Equipment trays weighing up to 40 kg are slid into a stand from the front, and each long edge of a tray needs a support that also guides it sideways. The support lies on two cross rails, 100 mm wide, with centres 1090 mm apart and their tops level; the tray is 680 mm wide with edges turned up 24 mm, and at each end an M5 screw goes down through tray and support into the rail's centre line, 35 mm in from the tray's edge. Only 10 mm is free beside the tray, because the next one follows, half a tray's weight is 200 N, and with two trays in each of twelve stands a year the need is 48.

An angle does both jobs: its flange carries the tray and its upright web guides the edge. The web is 40 mm high overall, taller than the tray's rim, and stands 1 mm from it. With its 3 mm thickness it uses 4 mm of the 10 mm beside the tray.

The web also provides the stiffness. Between the rails 990 mm is unsupported, and an angle that is loaded from above also bends sideways. With ends free to turn, 200 N spread over that length sags it about 0.5 mm and moves it 0.2 mm away from the tray; the welded ends make both less. The 50 mm flange alone, 3 mm thick, would be some 200 times softer.

The angle is 1140 mm long, so each end rests on 75 mm of rail, where it is welded. It is laser cut from S235 and folded once.

The two holes are 7 mm for M5 screws. That leaves 1 mm all round for what the welds pull out of place, and the same piece fits either edge of a tray.

CAD program (build123d, mm):

```python
"""Tray runner. An angle from the front rail to the rear one, under a tray's edge. It serves either side.
Drawn lying on its web: x runs along the tray, y points up and z in under the tray."""

import math
from dataclasses import dataclass
from build123d import *

RIGHT = (1, 0, 0)
LEFT = (-1, 0, 0)
REAR = (0, 1, 0)
FRONT = (0, -1, 0)
UP = (0, 0, 1)
HANGING = (Align.CENTER, Align.CENTER, Align.MAX)
LEG_Y = 505
FRAME_Z = (100, 526)
TUBE = 100
TUBE_Y = LEG_Y + 40
SHEET = 2
RUNNER_T, RUNNER_W, RUNNER_H, RUNNER_PLAY = 3, 50, 40, 1
TRAY_X, TRAY_W, TRAY_L, TRAY_Z = 350, 680, 1140, FRAME_Z[0] + TUBE + RUNNER_T
PLATE_T = 4  # thickness of the tray
METRIC = {3: (0.5, 3.4, 5.5, 6.5, 2.5), 4: (0.7, 4.5, 7, 8, 3), 5: (0.8, 5.5, 8.5, 10, 4), 6: (1, 6.6, 10, 11, 5),
          8: (1.25, 9, 13, 15, 6), 10: (1.5, 11, 16, 18, 8), 12: (1.75, 13.5, 18, 20, 10), 16: (2, 18, 24, 28, 14), 30: (3.5, 33, 45, 48, 22)}
POINT = 0.5 / math.tan(math.radians(59))


def span(pair):
    return pair[1] - pair[0]


def about(size, middle=0):
    return middle - size / 2, middle + size / 2


def facing(point, way, y_way=None):
    """A place whose z points along way."""
    y_way = y_way or (REAR if way[2] else UP)
    return Plane(point, x_dir=Vector(y_way).cross(Vector(way)), z_dir=way).location


def grid(xs, ys, zs, way, y_way=None):
    return [facing((x, y, z), way, y_way) for x in xs for y in ys for z in zs]


def on(frames, places):
    """Each of the places in each of the frames."""
    frames, places = ([v] if isinstance(v, Location) else v for v in (frames, places))
    return [frame * place for frame in frames for place in places]


def on_left(place):
    plane = Plane(place)
    origin, y_way, way = ((-v.X, v.Y, v.Z) for v in (plane.origin, plane.y_dir, plane.z_dir))
    return facing(origin, way, y_way)


def both_sides(*places):
    return [*places, *map(on_left, places)]


def block(x, y, z, radius=0, along=Axis.Z, mode=Mode.ADD):
    solid = Solid.make_box(span(x), span(y), span(z), Plane((x[0], y[0], z[0])))
    add(solid.fillet(radius, solid.edges().filter_by(along)) if radius else solid, mode=mode)


def bore(places, d, depth):
    with Locations(*places):
        Cylinder(d / 2, depth, align=HANGING, mode=Mode.SUBTRACT)


def drill(places, d, depth):
    """A blind hole that ends in the drill's point."""
    section = Face(Wire.make_polygon([(0, 0, 0), (d / 2, 0, 0), (d / 2, 0, -depth), (0, 0, -depth - POINT * d)]))
    with Locations(*places):
        add(Solid.revolve(section, 360, Axis.Z), mode=Mode.SUBTRACT)


def core(d, pitch=None):
    """The tapping drill."""
    return math.ceil(round(10 * (d - (pitch or METRIC[d][0])), 3)) / 10


def run_on(d, depth):
    return depth + math.ceil(2 * METRIC[d][0])


def tap(places, d, depth, drilled=None, pitch=None):
    """A blind thread, with the core drill run on past it."""
    bore(places, d, depth)
    drill(places, core(d, pitch), drilled or run_on(d, depth))


def fold(edge, outward, length, leg, t=SHEET):
    """A flange folded toward +z at an edge of a sheet that lies on z = 0; the inner radius is one thickness."""
    with BuildSketch(Plane.YZ.offset(-length / 2), mode=Mode.PRIVATE) as section:
        with Locations((-2 * t, 2 * t)):
            Circle(2 * t)
            Circle(t, mode=Mode.SUBTRACT)
        Rectangle(2 * t, 2 * t, align=(Align.MAX, Align.MIN), mode=Mode.INTERSECT)
        with Locations((0, 2 * t)):
            Rectangle(t, leg - 2 * t, align=(Align.MAX, Align.MIN))
    with Locations(facing((*edge, 0), UP, outward)):
        add(Solid.extrude(section.sketch.face(), (length, 0, 0)))


@dataclass
class Screws:
    """One screwed joint. Places lie in the joint's face and point to the heads; grip is what lies under a head."""
    d: int
    length: int
    grip: float
    places: list
    standard: str = "ISO4762"

    def clear(self, frames=Location(), sunk=0):
        """The holes in the piece under the heads."""
        bore(on(frames, self.seats), METRIC[self.d][1], self.grip)
        if sunk:
            bore(on(on(frames, self.seats), Pos(0, 0, sunk)), METRIC[self.d][3], sunk)

    def countersink(self):
        """The holes under heads to ISO 10642."""
        with Locations(*self.seats):
            CounterSinkHole(METRIC[self.d][1] / 2, 1.12 * self.d, counter_sink_angle=90)

    def thread(self, frames=Location(), through=0):
        """The holes in the piece that takes the threads."""
        if through:
            bore(on(frames, self.places), self.d, through)
        else:
            tap(on(frames, self.places), self.d, math.ceil(self.length - self.grip + 1.5 * METRIC[self.d][0]))

    @property
    def seats(self):
        return on(self.places, Pos(0, 0, self.grip))


DRIVE_TRAY_AT = Pos(TRAY_X, 0, TRAY_Z)
RUNNERS_AT = both_sides(*[facing((x, 0, TRAY_Z - RUNNER_T + RUNNER_H / 2), way)
                          for x, way in zip(about(TRAY_W + 2 * (RUNNER_PLAY + RUNNER_T), TRAY_X), (RIGHT, LEFT))])
TRAY_SCREWS = Screws(5, 16, PLATE_T + RUNNER_T, grid(about(610), about(2 * TUBE_Y), [-RUNNER_T], UP), "ISO7380")

with BuildPart() as part:
    block(about(TRAY_L), (2 * RUNNER_T - RUNNER_H / 2, RUNNER_H / 2), (0, RUNNER_T))
    fold((0, -RUNNER_H / 2), FRONT, TRAY_L, RUNNER_W, RUNNER_T)
    bore(both_sides(RUNNERS_AT[0].inverse() * DRIVE_TRAY_AT * TRAY_SCREWS.seats[0]), 7, TRAY_SCREWS.grip)

result = part.part
```
